Design the rim of a rover wheel. Datum: wheel centre, z along the axle; both sides are alike.
- Tyre: six hollow segments with an inside diameter of 188.5 between z = ±56. Their 3.5 mm beads lie against the rim's end faces at z = ±56. A ring outside each bead is held by twelve 3.5 × 16 tapping screws on a 176 circle, the first at 15°, heads at z = ±63.5.
- Hubs: an 84 mm flange seats at z = ±62, with a 34 mm spigot reaching in to z = ±52. Four 3.5 × 13 tapping screws on a 74 circle, the first at 45°, heads at z = ±66.
- A 15 mm axle passes through the middle.

Load: 140 N standing, 700 N in a knock. Drive torque peaks at 17.5 N m and enters through one hub only. It works in sand and rain. We need four a year.

The rim joins two hubs to two tyre beads 112 mm apart, and has to carry torque from one hub to both beads. A closed drum does that with little material.

- Laser-sintered PA12: four pieces don't pay for a mould, and a drum with inward bosses can't be turned in one piece.
- The barrel is 162 mm across with a 2.5 mm wall. Flanges 3 mm thick rise from it to 188 mm, where the tyre sits with 0.25 mm of play all round.
- The side discs slope out from z = 56 to the hub seats at z = 62 and are 4 mm thick there.
- Peak torque puts 17.5 / 0.037 / 4 = 118 N on each hub screw. Every screw has a 9 mm boss, 10 mm deep, with a 2.8 mm pilot hole.
- A short collar round each 34.2 mm bore guides the hub's spigot over its full 10 mm. The same bores let the loose powder out.

The model, in FreeCAD:

```python
"""Rim."""

import math
import FreeCAD as App
import Part
from FreeCAD import Vector

UP = Vector(0, 0, 1)


def polar(r, angle):
    return r * math.cos(math.radians(angle)), r * math.sin(math.radians(angle))


def circle_of(r, angles, z):
    return [Vector(*polar(r, a), z) for a in angles]


def sunk(places, depth):
    return [p - UP * depth for p in places]


def boss(places, d, z0, z1):
    """Round bosses from z0 to z1 above each place."""
    return [Part.makeCylinder(d / 2, z1 - z0, p + UP * z0, UP) for p in places]


def both_sides(shapes):
    return shapes + [s.mirror(Vector(0, 0, 0), UP) for s in shapes]


def chamfered(section):
    """The corners of a turned section; (r, z, c) is a corner with a chamfer of c."""
    corners = []
    for k, (r, z, *c) in enumerate(section):
        for other in (section[k - 1], section[(k + 1) % len(section)]) if c else ():
            share = c[0] / math.dist(other[:2], (r, z))
            corners.append((r + share * (other[0] - r), z + share * (other[1] - z)))
        corners += [] if c else [(r, z)]
    return corners


def turn(section):
    points = [Vector(r, 0, z) for r, z in chamfered(section)]
    face = Part.Face(Part.makePolygon(points + points[:1]))
    return face.revolve(Vector(0, 0, 0), UP, 360)


RIM_R, RIM_HALF, BEAD_T, RING_T = 94, 56, 3.5, 4
RING_IN = 78
RING_SCREW_R = 88
RING_Z = RIM_HALF + BEAD_T
RING_SCREWS = circle_of(RING_SCREW_R, range(15, 360, 30), RING_Z + RING_T)
HUB_SEAT = 62
HUB_FLANGE = 66
HUB_SCREWS = circle_of(37, range(45, 360, 90), HUB_FLANGE)
WHEEL_BEARING_Z = 52  # inner end of the hub's spigot


def make_rim():
    barrel = RING_IN + 3
    upper = [(barrel, RIM_HALF - 3), (RIM_R, RIM_HALF - 3), (RIM_R, RIM_HALF, 1), (76, RIM_HALF), (44, HUB_SEAT), (17.1, HUB_SEAT, 0.8), (17.1, WHEEL_BEARING_Z),
             (20, WHEEL_BEARING_Z), (20, HUB_SEAT - 4), (44, HUB_SEAT - 4), (74, RIM_HALF - 3), (barrel - 2.5, RIM_HALF - 5)]
    lower = [(r, -z, *c) for r, z, *c in reversed(upper)]
    rim = turn(upper + lower)
    bosses = boss(sunk(RING_SCREWS, BEAD_T + RING_T), 9, -10, 0)
    bosses += boss(sunk(HUB_SCREWS, HUB_FLANGE - HUB_SEAT), 9, -10, 0)
    rim = rim.fuse(both_sides(bosses)).removeSplitter()
    return rim.cut(both_sides(boss(RING_SCREWS + HUB_SCREWS, 2.8, -20, 0)))


result = make_rim()
Part.show(result)
```
